This plate carries two vertical tool slides along a gantry beam. Datum: middle of its lower edge, front face.

Behind it, over spacers, are four size 20 rail blocks at x ±75, z 38 and 138 (M5, 36 x 32), a shelf's 12 mm edge at z 212 (M5 at ±18, ±75, ±126) and a stop bar (M5 at x -57 and 70, z 76). In front are four size 12 rails, 235 long from the lower edge, at x ±40 and ±110 (M3 every 25). Screw mounts 42 wide, reaching 5 behind the face, stand at x ±75 from z 251 up, M4 at ±30 and ±40 from their middles, z 261. M8 x 1 switches: x -63 and 87, z 230. Stop strips below: M4 at ±14 from each mount's middle. Side cheeks: M4 at z 70 and 170.

Slides pass 1 mm ahead of the face. A tool pushes up with 350 N, 114 ahead. 200 a year.

The faces under the front rails and the rear blocks must be flat and parallel, so I start from 12 mm 6061 tooling plate, which is flat as sold, and mill only outline and holes. It measures 280 x 300 mm.

The M5 screws go in from the front, where the slides pass 1 mm away. Their heads sit in 6 mm deep counterbores, 1 mm below the face, and clear of the rails. The small rails are tapped M3 straight into the plate.

Two notches, 52 mm wide and 56 mm deep, let the screw mounts sit back into the plate, with 5 mm free on each side. Edge threads for cheeks and stop strips are M4, 11 mm deep, in the middle of the thickness.

The tool's push makes a moment of 350 x 114 = 40 N m. Over half the plate's width, less three counterbores in a row, that is 40,000 / (111 x 12² / 6) = 15 MPa, so stiffness and thread depth set the thickness, not strength.

The model, in CadQuery:

```python
"""Carriage plate."""

import cadquery as cq

CLEAR = {3: 3.4, 4: 4.5, 5: 5.5, 6: 6.6, 8: 9, 10: 11}
SINK = {3: 6.2, 4: 7.5, 5: 9.5, 8: 14}  # counterbores for ISO 4762 heads
GUIDE_20 = dict(w=20, h=17.5, pitch=60, screw=5, sink=8.5, top=30, gap=4.6, wide=44, long=77.5, holes=(36, 32), deep=6)
GUIDE_12 = dict(w=12, h=8, pitch=25, screw=3, sink=4.5, top=13, gap=3, wide=27, long=34.7, holes=(15, 20), deep=3.5)
Z_RAIL_L = 235
Y_DOG_SCREWS = (-57, 70)
DOG_Z = 68
Y_RAILS = (30, 130)
PLATE_X, PLATE_T, PLATE_H, PLATE_DROP = 140, 12, 300, 8
STATIONS = (-75, 75)
SHELF_Z = 218
SHELF_SCREWS = (-126, -75, -18, 18, 75, 126)
CHEEK_SCREWS = [(6, 70), (6, 170), (70, 212), (120, 212)]
Z_RAILS = (-35, 35)
MOUNT_Z = (251, 310)
MOUNT_SIDE = 42
EAR_H = 20
EAR_SCREWS = (-40, -30, 30, 40)
HOME_AT, Z_STOP_SCREWS = (12, 230), (-14, 14)


def row(count, pitch):
    return [(k - (count - 1) / 2) * pitch for k in range(count)]


def corners(size, centre=(0, 0)):
    return [(centre[0] + u, centre[1] + v) for u in row(2, size[0]) for v in row(2, size[1])]


def rail_holes(guide, length):
    return row(int((length - 14) // guide["pitch"]) + 1, guide["pitch"])


Y_BLOCKS = [(x, z + PLATE_DROP) for x in STATIONS for z in Y_RAILS]
Y_BLOCK_SCREWS = [p for centre in Y_BLOCKS for p in corners(GUIDE_20["holes"], centre)]
PLATE_SINK = 6

sunk = Y_BLOCK_SCREWS + [(x, SHELF_Z - PLATE_T / 2) for x in SHELF_SCREWS] + [(x, DOG_Z + PLATE_DROP) for x in Y_DOG_SCREWS]

notches = (
    cq.Workplane("XZ")
    .pushPoints([(x, PLATE_H) for x in STATIONS])
    .rect(MOUNT_SIDE + 10, 2 * (PLATE_H - MOUNT_Z[0] + 7))
    .extrude(-PLATE_T)
    .edges("|Y")
    .fillet(7)
)

plate = (
    cq.Workplane("XZ")
    .pushPoints([(0, PLATE_H / 2)])
    .rect(2 * PLATE_X, PLATE_H)
    .extrude(-PLATE_T)
    .edges("|Y")
    .fillet(3)
    .cut(notches)
)

plate = (
    plate.copyWorkplane(cq.Workplane("XZ"))
    .pushPoints(sunk)
    .cboreHole(CLEAR[5], SINK[5], PLATE_SINK)
    .pushPoints([(s + x, Z_RAIL_L / 2 + z) for s in STATIONS for x in Z_RAILS for z in rail_holes(GUIDE_12, Z_RAIL_L)])
    .hole(3)
    .pushPoints([(s + x, MOUNT_Z[0] + EAR_H / 2) for s in STATIONS for x in EAR_SCREWS])
    .hole(4)
    .pushPoints([(s + HOME_AT[0], HOME_AT[1]) for s in STATIONS])
    .hole(8)  # M8 x 1
)

plate = (
    plate.copyWorkplane(cq.Workplane("XY"))
    .pushPoints([(s + x, PLATE_T / 2) for s in STATIONS for x in Z_STOP_SCREWS])
    .circle(4 / 2)
    .cutBlind(11)
)

for side in (-1, 1):
    plate = (
        plate.copyWorkplane(cq.Workplane("YZ", origin=(side * PLATE_X, 0, 0)))
        .pushPoints(CHEEK_SCREWS[:2])
        .circle(4 / 2)
        .cutBlind(-side * 11)
    )

result = plate
```
